Inside a robot's elbow, this hollow shaft takes the turning of a belt pulley to the input of a strain wave reducer. The datum is the reducer's input face, which has a 28 mm bore and four M3 threads on a 36 mm circle. A 6805 ball bearing (25 × 37 × 7) sits from 119.5 to 126.5 mm behind it, and the pulley, 25 mm bore with an M4 set screw 3 mm from its rear end, from 133 to 151. A cable tube of 19 mm outside diameter runs through the whole length and turns at another speed. A motor's body comes within 19 mm of the axis between 16 and 120 mm. The shaft turns at up to 2,080 rpm and carries up to 2.7 Nm, in clean, closed surroundings. Make 200 a year.

Everything sits on one axis, so it is a turned part, from C45 bar, with the long end held on a centre and the finish blackened.

The 19 mm cable tube sets the bore at 21 mm, for 1 mm of air all round. The bearing sets the outside at 25 mm, which leaves a 2 mm wall. At 2.7 Nm that wall sees under 2 MPa in torsion, so stiffness and fits matter, not strength.

Ahead of the bearing the tube is 28 mm, which makes the shoulder for the inner ring and stays 5 mm clear of the motor. A 44 mm flange, 5 mm thick, takes the four M3 screws, and a 3 mm spigot centres it in the reducer. The bearing seat is 0.01 mm over size for a press fit. The pulley's seat is slightly under size, so the pulley slides on. A flat 12 mm from the axis gives its set screw a square landing.

The model, in FreeCAD:

```python
"""Drive tube. z runs from the spigot's free end toward the pulley; the reducer's input face, from which the brief counts, is at z = 3."""

import math
import FreeCAD as App
import Part
from FreeCAD import Vector


def polar(r, angle):
    return r * math.cos(math.radians(angle)), r * math.sin(math.radians(angle))


def ring(circle, count, first=0):
    return tuple(polar(circle / 2, first + k * 360 / count) for k in range(count))


SLIP = 0.04  # comes off every spigot
SHAFT_PRESS = 0.01  # goes onto a bearing's shaft, k5
FLOAT = 0.5  # end play of a sliding outer ring
ROLL_BEARING = (25, 37, 7)  # 6805
DRIVE_TUBE = (((28 - SLIP, 3), (44, 8), (28, 123 - FLOAT), (ROLL_BEARING[0] + SHAFT_PRESS, 131), (ROLL_BEARING[0] - SLIP / 2, 154)), ((21, 154),))
DRIVE_TUBE_HOLES = (3, ring(36, 4, 45), 3.4, 5)  # level, spots, diameter, depth
DRIVE_FLAT = (12, (146, 156))  # under the pulley's set screw


def contour(steps, sign, lead=0.5, start=0):
    """Corners (r, z) along turned steps, with a chamfer at each edge; sign is 1 outside, -1 in a bore."""
    corners, z = [], start
    for k, (d, end) in enumerate(steps):
        r = d / 2
        rises = k == 0 or sign * (d - steps[k - 1][0]) > 2 * lead
        falls = k == len(steps) - 1 or sign * (d - steps[k + 1][0]) > 2 * lead
        corners += [(r - sign * lead, z), (r, z + lead)] if rises else [(r, z)]
        corners += [(r, end - lead), (r - sign * lead, end)] if falls else [(r, end)]
        z = end
    return corners


def turned(outside, inside):
    corners = contour(outside, 1) + contour(inside, -1)[::-1]
    points = [Vector(r, 0, z) for r, z in corners]
    profile = Part.Face(Part.makePolygon(points + points[:1]))
    return profile.revolve(Vector(0, 0, 0), Vector(0, 0, 1), 360)


def drilled(level, spots, d, depth):
    """Through holes along +z, drilled 0.5 beyond their depth."""
    return [Part.makeCylinder(d / 2, depth + 0.5, Vector(x, y, level)) for x, y in spots]


def make_drive_tube():
    piece = turned(*DRIVE_TUBE)
    x, (low, high) = DRIVE_FLAT
    flat = Part.makeBox(20 - x, 20, high - low, Vector(x, -10, low))
    return piece.cut([flat] + drilled(*DRIVE_TUBE_HOLES))


result = make_drive_tube()
Part.show(result)
```
